Carries an engraver's arm and head along X. Datum: midway between the X shafts, on their axes; z up; x/y in mm.

- X shafts: 16 mm, y ±60. Y shafts: 16 mm, x ±41, z 44. Each has two 28 x 37 ball bushings, outer ends 100 apart, centred on x 0 or y −50.
- X nut bracket: top at z 19, M4 threads at −9/±15.5; it must shift until tightened.
- Y drive: foot at z 25, M4 screws at ±15.5/39 and ±15.5/51, 4 mm pins at 0/23 and 0/55; M3 sensor screw at −15/9.
- Slot screen: M3 screws at ±80/−91, z 25.
- Cable clamps, M3 pairs 13 apart: below, along x, at −37/−31.5 and 44/32.5; above, along y, at −35/53 and 81/−11.
- Load: 3.2 kg and a 100 N sideways push, both 227 ahead.
- 500 a year.

Both pairs of shafts must stay parallel and square, so I make one piece and bore it, with no bolted blocks to line up. At 500 a year a sand casting in A356 gives the shape with little milling.

It is a 6 mm plate with two long bosses under it for the X bushings and two on top for the Y bushings. Each bore runs right through its boss, and each pair is cut in one set-up. The bosses are 100 mm long and leave 3 mm of wall round the bores after draft. The bushing centres are 63 mm apart, so the 100 N push, 23 N m, puts about 180 N on each X bushing.

The bores are 0.03 mm over size for retaining compound. Ears in front take the slot screen, and one on the right takes a cable clamp. The nut bracket's holes are 5 mm for M4 screws, so it can find its place on the ball screw.

The model, in CadQuery:

```python
"""Carriage. One casting: each pair of bores is cut in one set-up, so that the shafts' spacing is the mill's.

The brief's datum is at x 0, y 107, z 124 here: y counts from the housing's front, z from the bench."""

import math
import cadquery as cq

DEPTH = 214
MID_Y = DEPTH / 2
CAST_DRAFT = 1.5
BUSH_D = 28
BLOCK_L, BLOCK_W, BLOCK_H, BLOCK_AXIS = 100, 35, 36, 19  # the carriage's four bosses
LOCATOR, LOCATOR_SEAT = (4, 10), 6  # locating pins, and how deep they are pressed
CARRIAGE_X, PLATE_Z, PLATE_T, PLATE_HALF = -94, 143, 6, 63
PLATE_TOP = PLATE_Z + PLATE_T
X_SHAFT_Z, Y_SHAFT_Z = PLATE_Z - BLOCK_AXIS, PLATE_TOP + BLOCK_AXIS
X_SHAFTS_Y = (MID_Y - 60, MID_Y + 60)
Y_SHAFTS_X = (-41, 41)
Y_BLOCK_Y = 57
DRIVE_SCREWS, DRIVE_PINS = [(u, v) for u in (12, 24) for v in (-15.5, 15.5)], (8, 40)
NUT_U = (54, 89)
BRACKET_U = (65, 81)
BRACKET_SCREWS = (-15.5, 15.5)
SENSOR_U = NUT_U[0]
SENSOR_SCREW = -15
X_MOTOR_FACE = -176
Y_MOTOR_FACE = 170
MASK_HALF = 86
MASK_SCREW = (80, 16)
Y_LOOM = (-18, 75.5)
HEAD_LOOM = (66, 139.5)
Y_LOOM_CLIP = -37
HEAD_LOOM_CLIP = 44
Y_LOOP_X = 81
EAR_Y = 96
Y_MOTOR_CLIP = (-35, 160)
CLIP_L = 22
CLIP_W = 18
CLIP_SCREWS = (-6.5, 6.5)
PITCH = {3: 0.5, 4: 0.7}
DRILL_POINT = 140
BOND = 0.03

X_BRACKET_SCREWS = [(X_MOTOR_FACE + sum(BRACKET_U) / 2 - CARRIAGE_X, MID_Y + v) for v in BRACKET_SCREWS]
Y_DRIVE_SCREWS = [(v, Y_MOTOR_FACE - u) for u, v in DRIVE_SCREWS]
Y_DRIVE_PINS = [(0, Y_MOTOR_FACE - u) for u in DRIVE_PINS]
BUSH_SEAT, BUSH_MOUTH = BUSH_D + BOND, BUSH_D + 3
PIN_HOLE, PIN_MOUTH = LOCATOR[0] + 0.02, LOCATOR[0] + 0.8  # locating pins slip into these
BLOCK_R = 2


def blind_hole(mouth, r, depth, core, more):
    """A cutter down from the origin: the hole proper, then the core hole under it with its drill point."""
    end = depth + more
    tip = end + core * math.tan(math.radians(90 - DRILL_POINT / 2))
    profile = [(0, 0), *mouth, (r, -depth), (core, -depth), (core, -end), (0, -tip)]
    return cq.Workplane("XZ").polyline(profile).close().revolve(360, (0, 0, 0), (0, 1, 0)).val()


def blind_tap(d, depth):
    """Threads are plain at the major diameter; a blind one has three pitches of core hole under it."""
    return blind_hole([(d / 2, 0)], d / 2, depth, round(d - PITCH[d], 2) / 2, 3 * PITCH[d])


def carriage_plan():
    """Two ears in front for the mask, and one on the right for the head's loom."""
    front, out, reach = Y_BLOCK_Y - BLOCK_L / 2 - 1, Y_LOOP_X + CLIP_W / 2 + 1, CLIP_L / 2 + 1
    half = [(MASK_HALF, front), (MASK_HALF, 24), (PLATE_HALF, 24), (PLATE_HALF, X_SHAFTS_Y[1] + 23)]
    ear = [(PLATE_HALF, EAR_Y - reach), (out, EAR_Y - reach), (out, EAR_Y + reach), (PLATE_HALF, EAR_Y + reach)]
    points = half[:3] + ear + half[3:] + [(-x, y) for x, y in half[::-1]]
    return cq.Sketch().polygon(points + points[:1]).vertices().fillet(4)


def block_plan(length, width, centres):
    return cq.Sketch().push(centres).rect(length, width).reset().vertices().fillet(BLOCK_R)


def carriage_casting():
    """A plate with two bosses under it for the X bushings and two on it for the Y bushings."""
    plate = (
        cq.Workplane("XY", origin=(0, 0, PLATE_Z))
        .placeSketch(carriage_plan())
        .extrude(PLATE_T, taper=CAST_DRAFT)
    )
    x_blocks = (
        cq.Workplane(cq.Plane((0, MID_Y, PLATE_Z), (1, 0, 0), (0, 0, -1)))
        .placeSketch(block_plan(BLOCK_L, BLOCK_W, [(0, MID_Y - y) for y in X_SHAFTS_Y]))
        .extrude(BLOCK_H, taper=CAST_DRAFT)
    )
    y_blocks = (
        cq.Workplane("XY", origin=(0, 0, PLATE_TOP))
        .placeSketch(block_plan(BLOCK_W, BLOCK_L, [(x, Y_BLOCK_Y) for x in Y_SHAFTS_X]))
        .extrude(BLOCK_H, taper=CAST_DRAFT)
    )
    return plate.union(x_blocks).union(y_blocks)


part = carriage_casting()

# bushings: a bore along x, with a lead-in at both ends
seat, mouth, end = BUSH_SEAT / 2, BUSH_MOUTH / 2, BLOCK_L / 2
lead = mouth - seat
bore = (
    cq.Workplane("XY")
    .polyline([(-end, 0), (-end, mouth), (-end + lead, seat), (end - lead, seat), (end, mouth), (end, 0)])
    .close()
    .revolve(360, (0, 0, 0), (1, 0, 0))
)
for y in X_SHAFTS_Y:
    part = part.cut(bore.translate((0, y, X_SHAFT_Z)))
for x in Y_SHAFTS_X:
    part = part.cut(bore.rotate((0, 0, 0), (0, 0, 1), 90).translate((x, Y_BLOCK_Y, Y_SHAFT_Z)))

plate_top = cq.Workplane("XY", origin=(0, 0, PLATE_TOP))

# x nut: the bracket floats until its screws are tight
part = part.copyWorkplane(plate_top).pushPoints(X_BRACKET_SCREWS).cboreHole(5, 9, 2.5)

# y drive: the rear screws and pin end in a boss, the front ones pass the plate
m4 = blind_tap(4, 7.5)
pin = blind_hole(
    [(PIN_MOUTH / 2, 0), (PIN_HOLE / 2, -(PIN_MOUTH - PIN_HOLE) / 2)],
    PIN_HOLE / 2,
    LOCATOR[1] - LOCATOR_SEAT + 0.5,
    round(PIN_HOLE - 0.2, 1) / 2,
    1,
)
part = part.copyWorkplane(plate_top).pushPoints(Y_DRIVE_SCREWS[:2]).cutEach(lambda loc: m4.moved(loc), True)
part = part.copyWorkplane(plate_top).pushPoints(Y_DRIVE_SCREWS[2:]).hole(4)
part = part.copyWorkplane(plate_top).pushPoints(Y_DRIVE_PINS[:1]).cutEach(lambda loc: pin.moved(loc), True)
part = part.copyWorkplane(plate_top).pushPoints(Y_DRIVE_PINS[1:]).cskHole(PIN_HOLE, PIN_MOUTH, 90)

# M3 through the plate: sensor, mask, head loom clip, ear clip
through_screws = [
    (SENSOR_SCREW, Y_MOTOR_FACE - SENSOR_U),
    *[(s * MASK_SCREW[0], MASK_SCREW[1]) for s in (-1, 1)],
    *[(HEAD_LOOM_CLIP + s, HEAD_LOOM[1]) for s in CLIP_SCREWS],
    *[(Y_LOOP_X, EAR_Y + s) for s in CLIP_SCREWS],
]
part = part.copyWorkplane(plate_top).pushPoints(through_screws).hole(3)

# blind M3: y loom clip from below, motor clip from above
m3 = blind_tap(3, 5.5)
loom_clip = cq.Workplane(cq.Plane((Y_LOOM_CLIP, Y_LOOM[1], PLATE_Z), (1, 0, 0), (0, 0, -1)))
part = (
    part.copyWorkplane(loom_clip)
    .pushPoints([(s, 0) for s in CLIP_SCREWS])
    .cutEach(lambda loc: m3.moved(loc), True)
)
part = (
    part.copyWorkplane(plate_top)
    .pushPoints([(Y_MOTOR_CLIP[0], Y_MOTOR_CLIP[1] + s) for s in CLIP_SCREWS])
    .cutEach(lambda loc: m3.moved(loc), True)
)

result = part
```
